A curved acoustic screen stands on one threaded socket. This part spreads the socket's load into the screen's thin bottom rail. Radii are from the screen's vertical axis, angles from the middle of its back, heights from the rail's underside.

- Rail: aluminium channel between radii 174.2 and 193.2 mm, lower corners rounded 1.6 mm. Its outer face must be clamped hard against this part.
- Two radial M4 bolts at ±19.45°, height 4.3 mm, nuts outside. Inside radius 191 mm each runs in a 6 mm tube that must pass freely.
- M3 x 10 screws from below at ±27.5°, radius 184 mm, into rods that start at 1.2 mm; at least 5 mm must engage.
- Socket at 0°, radius 184 mm: 11 mm spigot with a 1.5 mm bevel at its top edge, to be joined permanently.
- Felt boards start at height 12.5 mm inside radius 176 mm.
- Moment at the socket: 7.6 N m, tipping forward.
- Indoors; 3,000 a year.

A channel that straddles the rail can take the tipping moment on its floor and its clamped outer lip. I press it from 3 mm DC01, which forms and welds well, and finish it in black nickel. With 3 mm of floor the M3 screws still engage by 5.8 mm.

The channel is 19.6 mm wide inside. Its 0.6 mm of play is all on the inner side, because the cross bolts draw the rail against the outer lip. The 1.5 mm inside bends clear the rail's 1.6 mm corners.

An arc of 60° makes it 196 mm across and carries the floor 8 mm past the outer screws. Measured from this part's own underside, 3 mm below the rail's, the outer lip is 11 mm high. The inner lip rises to 14 mm over a 160 mm width, to leave metal above the 6.5 mm tube holes, and still stops 1.5 mm below the boards. Lip holes are drilled after forming, so that they line up.

The socket's hole is 11.2 mm, countersunk to 14.2 mm for a weld that stays below the rail. Strength round it needs a load test.

CAD program (CadQuery, mm):

```python
"""Saddle. z = 0 is its own underside; the rail's underside lies at z = SADDLE_T."""

from math import cos, degrees, radians, sin
import cadquery as cq

WALL_R = 192
SKIN_T = 1
FELT_T = 3
AIR_GAP = 8
WALL_T = 2 * (SKIN_T + FELT_T) + AIR_GAP
MID_R = WALL_R - WALL_T / 2
M3_CLEAR = 3.4
M4_CLEAR = 4.5
RAIL_T = 1.2
RAIL_PLAY = 0.6
RAIL_W, RAIL_R = WALL_T + RAIL_PLAY + 2 * RAIL_T, MID_R - RAIL_PLAY / 2
HOLE_PITCH = 5
STEP = degrees(HOLE_PITCH / (WALL_R - SKIN_T / 2))
SADDLE_ARC, SADDLE_T, SADDLE_H, SADDLE_BEND, SADDLE_CORNER = 60, 3, 11, 1.5, 2.5
SADDLE_INNER_H, SADDLE_INNER_W, SADDLE_PLAY = 14, 160, 0.6  # the inner lip rises round the tubes
SADDLE_W, SADDLE_R = RAIL_W + SADDLE_PLAY + 2 * SADDLE_T, RAIL_R - SADDLE_PLAY / 2
BOLT_ANGLES, BOLT_Z = (-13 * STEP, 13 * STEP), 4.3  # cross bolts, above the rail's underside
TUBE_CLEAR = 6.5
SPIGOT_HOLE = 11.2
WELD_BEVEL = 1.5
UPRIGHT_ANGLES = [k * 27.5 for k in range(-2, 3)]
SADDLE_SCREWS = [(MID_R * sin(radians(a)), -MID_R * cos(radians(a))) for a in UPRIGHT_ANGLES[1:4:2]]

INNER_R, OUTER_R = SADDLE_R - SADDLE_W / 2, SADDLE_R + SADDLE_W / 2


def revolved(section):
    """A section drawn on XZ, revolved over the saddle's arc, centred on -Y."""
    return section.revolve(SADDLE_ARC, (0, 0, 0), (0, 1, 0)).rotate(
        (0, 0, 0), (0, 0, 1), -90 - SADDLE_ARC / 2
    )


def rounded_block(width, height, depth):
    return cq.Workplane("XZ").rect(width, height).extrude(depth).edges("|Y").fillet(SADDLE_CORNER)


def channel(t, corner):
    return (
        cq.Workplane("XZ")
        .moveTo(INNER_R, SADDLE_H)
        .lineTo(INNER_R, corner)
        .tangentArcPoint((INNER_R + corner, 0), relative=False)
        .lineTo(OUTER_R - corner, 0)
        .tangentArcPoint((OUTER_R, corner), relative=False)
        .lineTo(OUTER_R, SADDLE_H)
        .lineTo(OUTER_R - t, SADDLE_H)
        .lineTo(OUTER_R - t, corner)
        .tangentArcPoint((OUTER_R - corner, t), relative=False)
        .lineTo(INNER_R + corner, t)
        .tangentArcPoint((INNER_R + t, corner), relative=False)
        .lineTo(INNER_R + t, SADDLE_H)
        .close()
    )


inner_lip = revolved(
    cq.Workplane("XZ")
    .moveTo(INNER_R + SADDLE_T / 2, (SADDLE_H + SADDLE_INNER_H) / 2)
    .rect(SADDLE_T, SADDLE_INNER_H - SADDLE_H)
).intersect(rounded_block(SADDLE_INNER_W, 2 * SADDLE_INNER_H, WALL_R))

# the outer lip's corners are trimmed round
saddle_x = 2 * OUTER_R * sin(radians(SADDLE_ARC / 2))
saddle = (
    revolved(channel(SADDLE_T, SADDLE_BEND + SADDLE_T))
    .intersect(rounded_block(saddle_x, 2 * SADDLE_H, 2 * WALL_R))
    .union(inner_lip)
)

saddle = (
    saddle.copyWorkplane(cq.Workplane("XY", origin=(0, 0, SADDLE_T)))
    .pushPoints([(0, -MID_R)])
    .cskHole(SPIGOT_HOLE, SPIGOT_HOLE + 2 * WELD_BEVEL, 90)
    .pushPoints(SADDLE_SCREWS)
    .hole(M3_CLEAR)
)

# The outer lip takes the cross bolt, the inner lip its tube.
cross = cq.Workplane("XZ", origin=(0, -MID_R, SADDLE_T + BOLT_Z))
bolt = cross.circle(M4_CLEAR / 2).extrude(SADDLE_W)
tube = cross.circle(TUBE_CLEAR / 2).extrude(-SADDLE_W)
for angle in BOLT_ANGLES:
    saddle = saddle.cut(bolt.rotate((0, 0, 0), (0, 0, 1), angle))
    saddle = saddle.cut(tube.rotate((0, 0, 0), (0, 0, 1), angle))

result = saddle
```
